- Job: the turning face of a robot joint. It joins the gear to the moving link. Datum: output face, z = 0, rearward positive.
- Link: 42 mm recess, 2 mm deep; eight M3 screws at radius 17.5, at 18, -18, -54 and -90 degrees and opposite, entering 6 mm.
- Cable tube: 28.48 mm disc, rear face at z = 4; 16.4 mm neck behind it to z = 9, with an O-ring; M2 screws at radius 10.5, at 0, 72, 180 and 252 degrees, entering 2.1 mm.
- A lip seal runs on 42 mm from z = 2.5 to 6.5. Behind it the body's bore is 52 mm.
- Gear ring: 50 mm across, face at z = 10, with a 38 mm spigot 0.8 high; twelve M2 screws at radius 22.25 from 15 degrees, 1.45 kN each, tips at z = 7; a 2 mm dowel at 0 degrees, entering 1.5 mm.
- Load: 19 N m, and 300 N sideways at the face. Grease behind.
- 1,500 a year.

A rubber lip runs directly on the 42 mm diameter, so the flange is turned from quenched and tempered 42CrMo4 and that land is ground. The rest is blackened.

The gear ring bolts to a rim 50 mm across and 3 mm thick, threaded right through. Twelve screws hold 12 × 1,450 × 0.15 × 0.02225 = 58 N m by friction, three times the load, so the dowel only sets the angle.

Grease stands behind the web, so all threads in the front are blind. The M3 drillings stop 1.8 mm short of the rear face and the M2 ones 1.1 mm short. The M3 threads have 1.75 mm of steel toward the recess and 2 mm toward the seal land. The bore is 16.5 mm, smooth for the neck's O-ring, with a chamfer that leads the ring in. Ten shallow dimples lie on the M3 circle.

CAD program (CadQuery, mm):

```python
"""Output flange. Here z runs rearward from the front of the 50 mm rim, so the output face, the brief's datum, is at z = -7."""

import math
import cadquery as cq

EDGE, LEAD_IN, BEVEL = 0.2, 0.3, 0.5
PITCH = {2: 0.4, 2.5: 0.45, 3: 0.5}
TAP_RUN_OUT = 1.2
DOWEL_D = 2
DOWEL_DRILL = 1.9
REAM_RUN_OUT = 0.7
OUTPUT_D, OUTPUT_H, RECESS_D, RECESS_DEPTH = 42, 7, 28.5, 4
OUTPUT_R = 17.5
LOAD_THREADS, LOAD_THREAD_DEPTH = [(OUTPUT_R, 2, 18 - 36 * k) for k in range(4)], 6
DIMPLES, DIMPLE_BALL_D, DIMPLE_DEPTH = (OUTPUT_R, 10, 0), 5, 1
CENTRE_SCREWS = [(10.5, 2, angle) for angle in (0, 72)]
CENTRE_THREAD_DEPTH = 2.7  # blind, so that no grease gets past the neck O-ring
OUTPUT_RIM_T, OUTPUT_PILOT_DEPTH, OUTPUT_BORE = 3, 1, 16.5
SPLINE_R = 22.25
SPLINE_SCREWS, SPLINE_DOWEL = (SPLINE_R, 12, 15), (SPLINE_R, 1, 0)
SPLINE_DOWEL_DEPTH = 1.5
SPLINE_D = 50
SPLINE_PILOT_D = 38
TUBE_AT = RECESS_DEPTH - OUTPUT_H
OUTPUT_WEB_Z = OUTPUT_RIM_T - OUTPUT_PILOT_DEPTH
OUTPUT_OUTSIDE = [(OUTPUT_D, -OUTPUT_H, BEVEL), (OUTPUT_D, 0), (SPLINE_D, 0, EDGE), (SPLINE_D, OUTPUT_RIM_T, EDGE)]
OUTPUT_INSIDE = [
    (RECESS_D, -OUTPUT_H, BEVEL), (RECESS_D, TUBE_AT), (OUTPUT_BORE, TUBE_AT, BEVEL), (OUTPUT_BORE, OUTPUT_WEB_Z, EDGE),
    (SPLINE_PILOT_D, OUTPUT_WEB_Z), (SPLINE_PILOT_D, OUTPUT_RIM_T, LEAD_IN)]


def chamfered(profile):
    """The corners (diameter, z) of a closed profile, with its chamfers cut."""
    corners = []
    for k, (d, z, *size) in enumerate(profile):
        if not size:
            corners.append((d, z))
            continue
        for other in (profile[k - 1], profile[(k + 1) % len(profile)]):
            share = size[0] / math.hypot((other[0] - d) / 2, other[1] - z)
            corners.append((d + (other[0] - d) * share, z + (other[1] - z) * share))
    return corners


def half_section(outside, inside):
    """The sketch that a turned piece is revolved from."""
    points = [(d / 2, z) for d, z in chamfered(outside + inside[::-1])]
    return cq.Workplane("XZ").polyline(points).close()


def on_circle(circle, z):
    radius, count, start = circle
    return cq.Workplane("XY").workplane(offset=z).polarArray(radius, start, 360, count)


def drill(body, circle, d, z, depth):
    """Holes from z towards +z, or towards -z if the depth is negative."""
    return body.cut(on_circle(circle, z).circle(d / 2).extrude(depth))


def tap_blind(body, circle, size, z, depth):
    body = drill(body, circle, size, z, depth)
    return drill(body, circle, size - PITCH[size], z, depth + TAP_RUN_OUT)


def ream_blind(body, circle, z, depth):
    body = drill(body, circle, DOWEL_D, z, -depth)
    return drill(body, circle, DOWEL_DRILL, z, -(depth + REAM_RUN_OUT))


flange = half_section(OUTPUT_OUTSIDE, OUTPUT_INSIDE).revolve(360, (0, 0, 0), (0, 1, 0))
for pair in LOAD_THREADS:
    flange = tap_blind(flange, pair, 3, -OUTPUT_H, LOAD_THREAD_DEPTH)
flange = flange.cut(
    on_circle(DIMPLES, DIMPLE_DEPTH - DIMPLE_BALL_D / 2 - OUTPUT_H).sphere(DIMPLE_BALL_D / 2, combine=False)
)
for pair in CENTRE_SCREWS:
    flange = tap_blind(flange, pair, 2, TUBE_AT, CENTRE_THREAD_DEPTH)
flange = drill(flange, SPLINE_SCREWS, 2, 0, OUTPUT_RIM_T)
flange = ream_blind(flange, SPLINE_DOWEL, OUTPUT_RIM_T, SPLINE_DOWEL_DEPTH)

result = flange
```
